- Closes one side of a ball valve's body, holds a seat and takes the pipe. 6,000 a year.
- Distances run along the pipe from the ball's centre.
- Body: flat face at 11.5 mm, 46 mm across; cavity 38 mm. A gasket recess 41.8 mm across and 1.2 mm deep surrounds the cavity.
- Seat: 29.95 mm across, from 10.3 mm to its back at 15.2 mm. That back position sets the seal and must hold within 0.02 mm.
- Ball: 34 mm, with a 20 mm bore.
- Four M6 x 50 hexagon bolts at ±18.5 mm both ways clamp two opposite ends. The ends' outer clamping faces may be 43 mm apart.
- Pipe: 3/4 NPT, face no farther than 40 mm. The fitter holds this piece with a spanner.
- Water, solvents, weak acids; 63 bar, which pushes it off with 8.6 kN.

The fluids call for 316. Investment casting gives the lugs and spanner flats; turning finishes the sealing faces, the pocket and the thread.

A 45 mm land meets the body metal to metal at 11.5 mm, so bolt torque doesn't change the seat's position. Inside it, a 37.95 mm spigot enters the cavity by 3 mm and centres the piece. The seat pocket is 30 mm across with its floor at 15.2 mm. Chamfers of 0.4 mm lead both fits in.

The flange is 8 mm thick and ends at 21 mm, so the bolts span 42 mm. Beyond it stands an octagon, 35 mm across flats. A flat faces each bolt, 8.7 mm from its centre, which leaves room for the 10 mm head. Just inside the pipe's face the wall beside the thread is (35 - 26.4) / 2 = 4.3 mm. The taper thread is 15 mm deep, and the face lies at 35.5 mm.

The model, in CadQuery:

```python
"""Valve end."""

import math
import cadquery as cq

PLAY = 0.05


def corners(x, y):
    return [(x, y), (-x, y), (-x, -y), (x, -y)]


PORT = 20
BARREL_R, BODY_HALF, CAVITY = 23, 11.5, 38
TIE, LUG_D, TIE_HOLE = 18.5, 12, 6.6
TIES = corners(TIE, TIE)
FLANGE_IN, FLANGE_OUT, END_X, END_FLATS = 13, 21, 35.5, 35
FACE_D = 45
SPIGOT_X = 8.5
LEAD = 0.4
SEAT_D = 30
SEAT_BACK = 15.2
PIPE_D = 26.42
PIPE_CORE = 23.83
PIPE_TAPER = 1 / 16
PIPE_DEEP, PIPE_FLOOR, PIPE_MOUTH = 15, 17.5, 27


def rod(d, start, end, at=((0, 0),)):
    return (
        cq.Workplane("XY", origin=(0, 0, start))
        .pushPoints(at)
        .circle(d / 2)
        .extrude(end - start)
    )


def spun(*points):
    """A solid of revolution about z from (r, z) corners."""
    return cq.Workplane("XZ").polyline(points).close().revolve(360, (0, 0, 0), (0, 1, 0))


def lugged_flange():
    thickness = FLANGE_OUT - FLANGE_IN
    diagonal = cq.Workplane("XY", origin=(0, 0, FLANGE_IN)).transformed(rotate=(0, 0, 45))
    lug_length = 2 * math.hypot(TIE, TIE) + LUG_D
    flange = diagonal.circle(BARREL_R).extrude(thickness)
    for turn in (0, 90):
        flange = flange.union(
            diagonal.slot2D(lug_length, LUG_D, turn).extrude(thickness, combine=False)
        )
    return (
        flange.edges("|Z")
        .filter(lambda e: math.hypot(e.Center().x, e.Center().y) < BARREL_R + 0.1)
        .fillet(3)
    )


def pipe_taper(d, deep):
    """(r, z) on the cone that has diameter d at the end's face."""
    return (d - PIPE_TAPER * deep) / 2, END_X - deep


def pipe_hole(d, deep):
    return spun((0, END_X + 1), pipe_taper(d, -1), pipe_taper(d, deep), (0, END_X - deep))


def valve_end_casting():
    octagon = (
        cq.Workplane("XY", origin=(0, 0, FLANGE_OUT))
        .transformed(rotate=(0, 0, 22.5))
        .polygon(8, END_FLATS / math.cos(math.pi / 8))
        .extrude(END_X - FLANGE_OUT)
        .edges("|Z")
        .fillet(1.5)
    )
    return (
        lugged_flange()
        .union(octagon)
        .union(rod(FACE_D, BODY_HALF, FLANGE_IN))
        .union(rod(CAVITY - PLAY, SPIGOT_X, FLANGE_IN))
        .cut(rod(TIE_HOLE, FLANGE_IN, FLANGE_OUT, TIES))
        .cut(rod(PORT, 0, 40))
        .cut(rod(SEAT_D, 0, SEAT_BACK))
        .cut(pipe_hole(PIPE_CORE, END_X - PIPE_FLOOR))
    )


result = (
    valve_end_casting()
    .cut(pipe_hole(PIPE_D, PIPE_DEEP))
    .cut(spun((0, END_X), (PIPE_MOUTH / 2, END_X), (0, END_X - PIPE_MOUTH / 2)))
    .cut(spun((END_FLATS / 2 - 0.5, END_X), (END_FLATS / 2 + 2, END_X - 1.5), (END_FLATS / 2 + 2, END_X)))
    .faces("<Z")
    .edges()
    .chamfer(LEAD)
)
```
